This cover closes a circuit breaker's mechanism toward the operator and carries its controls.

x is from the breaker's middle, z from the cradle's floor, depth forward from the mounting plane.

- M5 nuts in the mounting plane: x 233.5 and -118.5 at z 338; x 224.5 and -109.5 at z 59.
- A side panel begins at x -131.4. Rail grips, their springs and pins limit the cover to x 240 below z 167.
- Two push buttons, 26 mm square with 6 mm stems and return springs: x 28.5 and 81, z 244.
- Indicators behind 26 × 12.5 mm windows: same x, z 198.
- Trip unit: front 49 × 175 mm at x -62, z 185, depth 63.
- Reset button: 14.5 × 7.5 mm at x -63, z 299.
- Charging handle: 20 mm wide, x 111 to 131, z 85.5 to 302, pulled forward and down; its lower end swings through z 83. Behind it turns a motor-driven ratchet.
- Closing cam: x 53 to 63, reaches depth 57.5 at z 120.
- Flame-retardant, insulating. 1,200 a year.

So many openings, guides and seats in one face call for a moulding. PC-ABS V0 is tough, insulating and flame-retardant. Walls are 2.5 mm, but 1.7 round the button pockets and 2 at the indicators, and everything draws along the depth, so the mould needs no slides.

A flange lies on the mounting plane and a nose of 360 × 261 mm stands 54 mm out from it, to a depth of 64. That brings the face 1 mm in front of the trip unit, which shows through a 50 × 176 mm window. The nose has 1° of draft because it is deep; shorter walls have 0.6°.

Each button runs in a pocket 10.8 mm deep with about 0.2 mm all round. The pocket's floor seats the spring and guides the stem in a 6.2 mm hole. The handle's slot is 24 mm wide, 2 mm clear on each side, and walled inside. It starts at z 81, 2 mm below the handle's swing, which leaves about 4.5 mm open under the resting handle. Started just above the nose's lower wall, at z 71.5, it would leave a hole of about 14 × 23 mm there, through which a finger can reach the turning ratchet. The four screws sit in wells.

The flange reaches x 240 beside the rail grips and, from z 280 up, 246, because the upper screw's well extends to 241. The middle field bulges 8 mm beyond the face.

The model, in CadQuery:

```python
"""Front cover. x and z are the brief's; y runs backward, with the mounting plane at y = 60, so that depth is 60 - y."""

from math import radians, tan
import cadquery as cq


def about(middle, size):
    return middle - size / 2, middle + size / 2


DRAFT, DEEP_DRAFT, SHUT_OFF = 0.6, 1, 3.2  # the last where a mould's halves shut on each other
SIDES = (1, -1)  # right, left
PANEL_X = 57.5
BRIDGE_Y = 60
COVER_Y, FACE_Y, COVER_WALL, SCREW_SEAT_Y = 50, -4, 2.5, 53
COVER_Z, SEAM_X, COVER_STEP_Z = (47, 369), -131, 280
NOSE_X, NOSE_Z = about(PANEL_X, 360), (67.5, 328.5)
COVER_SCREWS = [(PANEL_X + s * reach, z) for reach, z in ((176, 338), (167, 59)) for s in SIDES]
CENTRE_X, BULGE_Z, BULGE, SEAMS_Z = (2, 109), (100, 187), 8, (300.5, 317.5)
BUTTONS_X = (28.5, 81)
BUTTON_Z = 244
BUTTON_W = 26
STUB_SLOT_W, STUB_SLOT_Y = 6, (10.5, 0.5)
FLAG_WINDOW_Z = (192, 204.5)
HANDLE_TOP = 302
HANDLE_SLOT_X = (109, 133)
HANDLE_SLOT_FOOT = 81  # 2 below the handle's swing, so that no finger reaches the ratchet
RESET_AT, RESET_SIZE = (-63, 299), (14.5, 7.5)
TRIP_X, TRIP_Z, TRIP_WINDOW = -62, 185, (50, 176)


def outline(corners):
    """A face through corners (u, v) or (u, v, radius)."""
    points = [c[:2] for c in corners]
    face = cq.Sketch().polygon([*points, points[0]])
    for u, v, radius in [c for c in corners if len(c) > 2]:
        face = face.reset().vertices(cq.NearestToPointSelector((u, v, 0))).fillet(radius)
    return face.reset()


def oblong(u, v, radius=0):
    return [(a, b, radius) if radius else (a, b) for a, b in ((u[0], v[0]), (u[1], v[0]), (u[1], v[1]), (u[0], v[1]))]


def prism(y, *outlines):
    faces = [outline(corners) for corners in outlines]
    return cq.Workplane("XZ", origin=(0, y[0], 0)).placeSketch(*faces).extrude(y[0] - y[1])


def taper(y, *faces, draft=DRAFT):
    """Moulded bosses or pockets: they narrow by the draft from the first end of the span to the second."""
    form = cq.Workplane("XZ", origin=(0, y[0], 0)).placeSketch(*faces).extrude(abs(y[1] - y[0]), taper=draft)
    return form if y[1] < y[0] else form.mirror("XZ", (0, y[0], 0))


def drafted(y, *outlines, draft=DRAFT):
    return taper(y, *[outline(corners) for corners in outlines], draft=draft)


def bosses(y, d, centres):
    return taper(y, cq.Sketch().push(centres).circle(d / 2).reset())


def cored(d, centres, y):
    """Moulded holes: d is their size at the second end of the span, where the core pin ends."""
    return bosses(y, d + 2 * tan(radians(DRAFT)) * abs(y[1] - y[0]), centres)


def arched(x, start, middle, end):
    """A prism whose outline is an arc through three points, closed by a straight line."""
    return (
        cq.Workplane("YZ", origin=(x[0], 0, 0))
        .moveTo(*start)
        .threePointArc(middle, end)
        .close()
        .extrude(x[1] - x[0])
    )


def flange_outline(inset):
    """The flat part of the cover: it is wider above the rails."""
    edge, step = 246 - inset, 240 - inset
    bottom, top = COVER_Z[0] + inset, COVER_Z[1] - inset
    return [
        (SEAM_X + inset, bottom),
        (step, bottom),
        (step, COVER_STEP_Z + inset, 1),
        (edge, COVER_STEP_Z + inset),
        (edge, top),
        (SEAM_X + inset, top),
    ]


wall, inside, sunk = COVER_WALL, FACE_Y + COVER_WALL, FACE_Y + 1.2
slot_l, slot_r = HANDLE_SLOT_X
top = NOSE_Z[1]


def handle_slot(w):
    return [
        (slot_l - w, HANDLE_SLOT_FOOT - w, 2),
        (slot_r + w, HANDLE_SLOT_FOOT - w, 2),
        (slot_r + w, 257 - w, 1),
        (149.5 + w, 257 - w, 5 + w),
        (149.5 + w, 309.5 + w, 5 + w),
        (slot_l - w, 309.5 + w, 5 + w),
    ]


def buttons(w):
    return [oblong(about(x, BUTTON_W + 2 * w), about(BUTTON_Z, BUTTON_W + 2 * w), 2 + w) for x in BUTTONS_X]


def flags(w):
    return oblong((12 - w, 99 + w), (188.5 - w, 209.5 + w), 1)


cover = (
    drafted((BRIDGE_Y, COVER_Y), flange_outline(0))
    .union(drafted((COVER_Y, FACE_Y), oblong(NOSE_X, NOSE_Z, 5), draft=DEEP_DRAFT))
    .cut(drafted((BRIDGE_Y, COVER_Y + wall), flange_outline(wall)))
    .cut(
        drafted(
            (COVER_Y + wall, inside),
            oblong((NOSE_X[0] + wall, NOSE_X[1] - wall), (NOSE_Z[0] + wall, top - wall), 2.5),
            draft=DEEP_DRAFT,
        )
    )
)

# bevelled brow
brow = (
    cq.Workplane("YZ", origin=(NOSE_X[0] + 2, 0, 0))
    .polyline([(inside - 1, top - 10.5), (FACE_Y + 10, top - 2), (inside - 1, top - 2)])
    .close()
    .extrude(NOSE_X[1] - NOSE_X[0] - 4)
)
bevel = (
    cq.Workplane("YZ")
    .polyline([(FACE_Y - 1, top - 9.5), (FACE_Y + 9.5, top + 1), (FACE_Y - 1, top + 1)])
    .close()
    .extrude(600, both=True)
)
cover = cover.union(brow).cut(bevel)
cover = cover.cut(prism((FACE_Y, FACE_Y + 0.8), *[oblong(NOSE_X, about(z, 1.2)) for z in SEAMS_Z]))
cover = cover.union(drafted((FACE_Y + 1, FACE_Y - 1), handle_slot(wall)))  # bead round the handle

# sunk middle field; its back laps the face on both sides, on the right below the handle's slot
cover = cover.union(
    prism((inside, sunk + wall), oblong((CENTRE_X[0] - wall, CENTRE_X[1] + wall), (NOSE_Z[0] + wall, SEAMS_Z[0] + wall)))
).cut(prism((FACE_Y - 1, sunk), oblong(CENTRE_X, (NOSE_Z[0], SEAMS_Z[0]))))

# room for the cam
crown = sum(BULGE_Z) / 2
cover = cover.union(
    arched(CENTRE_X, (sunk, BULGE_Z[0]), (FACE_Y - BULGE, crown), (sunk, BULGE_Z[1]))
).cut(
    arched(
        (CENTRE_X[0] + wall, CENTRE_X[1] - wall),
        (sunk + wall, BULGE_Z[0]),
        (inside - BULGE, crown),
        (sunk + wall, BULGE_Z[1]),
    )
)

cover = (
    cover.union(drafted((inside, 38), handle_slot(wall)))
    .cut(cq.Workplane().box(60, 19.5, 98, centered=False).translate((100, 20.5, 222)))
    .cut(drafted((FACE_Y - 1, 18), handle_slot(0)))
    .cut(drafted((18, 39), oblong((slot_l + 0.25, slot_r - 0.25), (HANDLE_SLOT_FOOT + 0.25, HANDLE_TOP + 1), 1.8)))
)

cover = (
    cover.union(drafted((inside, 10.5), *buttons(2)))
    .cut(drafted((FACE_Y, 8), *buttons(0.3)))
    .cut(cq.Workplane("XZ").pushPoints([(x, BUTTON_Z) for x in BUTTONS_X]).circle(6.2 / 2).extrude(600, both=True))
)

# Under each button, from behind: the stub of its gate runs free here
foot = BUTTON_Z - BUTTON_W / 2
cover = cover.cut(
    drafted(
        STUB_SLOT_Y,
        *[oblong(about(x, STUB_SLOT_W), (foot - 4, foot + 0.5)) for x in BUTTONS_X],
        draft=SHUT_OFF,
    )
)

cover = (
    cover.union(prism((inside, FACE_Y + 5), flags(wall)))
    .cut(drafted((FACE_Y, FACE_Y + 3), flags(0)))
    .cut(
        prism(
            (FACE_Y, 2),
            *[oblong(about(x, BUTTON_W), FLAG_WINDOW_Z) for x in BUTTONS_X],
            oblong(about(TRIP_X, TRIP_WINDOW[0]), about(TRIP_Z, TRIP_WINDOW[1]), 1),
            oblong(about(RESET_AT[0], RESET_SIZE[0] + 0.8), about(RESET_AT[1], RESET_SIZE[1] + 0.8), 1.5),
        )
    )
)

# screw wells
cover = (
    cover.union(bosses((COVER_Y + COVER_WALL, SCREW_SEAT_Y + COVER_WALL), 15, COVER_SCREWS))
    .union(bosses((SCREW_SEAT_Y + COVER_WALL, BRIDGE_Y), 10.5, COVER_SCREWS))
    .cut(bosses((COVER_Y, SCREW_SEAT_Y), 11, COVER_SCREWS))
    .cut(cored(5.5, COVER_SCREWS, (BRIDGE_Y, SCREW_SEAT_Y)))
)

result = cover
```
